Battery and suction pump of a greenhouse robot need a floor between two hull walls 136 mm apart. The datum is midway between the walls, at the front pair of M3 wall screws; the rear pair is 76 mm behind, at the same height. The pack (68 wide, 94 long, 0.48 kg) lies on a 3 mm foam pad glued to the floor, centres on x = 12, y = 38, and must not slide fore and aft; its hold-down is screwed from below at x = -34 and 58, y = 38. The pump (0.07 kg) has M3 foot screws at x = -50, y = -2 and 70, and may drip. Its 9 mm drain hose passes down at x = -50, y = -27, in a grommet for a 14 mm hole in 2 mm sheet. Motor plugs lie 15 mm below the datum, and a servo 13.8 mm ahead of it from x = 13 to 33. Five are needed a year.

One bent sheet can be floor, fixing flanges and battery stops together, so I use 2 mm 5052-H32, laser-cut and folded. The 2 mm also suits the grommet.

Two side flanges, 18 mm high, lie against the walls and hold clinch nuts, so the screws go in from outside. The underside sits 11.5 mm below the screws and clears the motor plugs by 3.5 mm.

A lip 45 mm wide rises before and behind the pack. Their inner faces are 96 mm apart and leave the pack 1 mm at each end. The front lip stops 1.8 mm short of the servo.

The drain hose lies ahead of the floor, so a 24 mm wide tab reaches out to it. A 54 x 14 mm slot under the pump lets drips fall through, and three slots under the pack take out weight. The pump's holes take clinch nuts; the hold-down's are plain, for screws from below.

CAD program (CadQuery, mm):

```python
"""Tray. The origin lies on the underside, midway between the walls, 7 mm ahead of the brief's datum and 11.5 mm below it; y runs to the rear, z up."""

import cadquery as cq

SHEET, BEND_R = 2, 2
M3_CLEAR = 3.4
CLINCH_M3 = 4.2
HULL_X = 68
TRAY_Z, TRAY_FRONT, TRAY_REAR, TRAY_H, TRAY_SCREW_YS, TRAY_SCREW_Z = 76, -1, 91, 18, (7, 83), 87.5
BATTERY_AT = (12, 45)
BATTERY_SIZE = (68, 94, 36)
STRAP_PITCH = 92
PUMP_AT = (-50, 41)
PUMP_PITCH = 72
DRAIN_AT = (PUMP_AT[0], -20)
DRAIN_HOLE_D = 14
DRAIN_TAB = 24
TRAY_SLOTS, TRAY_SLOT, TRAY_SLOT_PITCH, PUMP_SLOT = 3, (78, 14), 20, (54, 14)  # under the battery's pad, and under the pump for drips


def folded(span, width, height=TRAY_H, thickness=SHEET, radius=BEND_R):
    """Sheet bent up at both ends of its span along x; the sizes are over the outer faces."""
    outer = (
        cq.Workplane("XY")
        .box(span, width, height, centered=(True, True, False))
        .edges("|Y and <Z")
        .fillet(radius + thickness)
    )
    inner = (
        cq.Workplane("XY", origin=(0, 0, thickness))
        .box(span - 2 * thickness, width, height, centered=(True, True, False))
        .edges("|Y and <Z")
        .fillet(radius)
    )
    return outer.cut(inner)


STRAP_SCREWS = [(BATTERY_AT[0] + k * STRAP_PITCH / 2, BATTERY_AT[1]) for k in (-1, 1)]
PUMP_SCREWS = [(PUMP_AT[0], PUMP_AT[1] + k * PUMP_PITCH / 2) for k in (-1, 1)]

tray = folded(2 * HULL_X, TRAY_REAR - TRAY_FRONT).translate((0, (TRAY_FRONT + TRAY_REAR) / 2, 0))

front, rear = TRAY_FRONT - BEND_R - SHEET, TRAY_REAR + BEND_R + SHEET  # lips before and behind the battery
lips = (
    folded(rear - front, 2 * BATTERY_SIZE[0] / 3)
    .rotate((0, 0, 0), (0, 0, 1), 90)
    .translate((BATTERY_AT[0], (front + rear) / 2, 0))
)

# tab that holds the drain hose
tab = (
    cq.Workplane("XY")
    .center(DRAIN_AT[0], TRAY_FRONT)
    .slot2D(2 * (TRAY_FRONT - DRAIN_AT[1]) + DRAIN_TAB, DRAIN_TAB, 90)
    .extrude(SHEET)
)
drain_hole = cq.Workplane("XY").center(*DRAIN_AT).circle(DRAIN_HOLE_D / 2).extrude(SHEET)

battery_slots = (
    cq.Workplane("XY")
    .center(*BATTERY_AT)
    .rarray(TRAY_SLOT_PITCH, 1, TRAY_SLOTS, 1)
    .slot2D(*TRAY_SLOT, 90)
    .extrude(SHEET)
)
pump_slot = cq.Workplane("XY").center(*PUMP_AT).slot2D(*PUMP_SLOT, 90).extrude(SHEET)

strap_holes = cq.Workplane("XY").pushPoints(STRAP_SCREWS).circle(M3_CLEAR / 2).extrude(SHEET)
pump_holes = cq.Workplane("XY").pushPoints(PUMP_SCREWS).circle(CLINCH_M3 / 2).extrude(SHEET)
wall_holes = (
    cq.Workplane("YZ")
    .pushPoints([(y, TRAY_SCREW_Z - TRAY_Z) for y in TRAY_SCREW_YS])
    .circle(CLINCH_M3 / 2)
    .extrude(HULL_X, both=True)
)

result = (
    tray.union(lips)
    .union(tab)
    .cut(drain_hole)
    .cut(battery_slots)
    .cut(pump_slot)
    .cut(strap_holes)
    .cut(pump_holes)
    .cut(wall_holes)
)
```
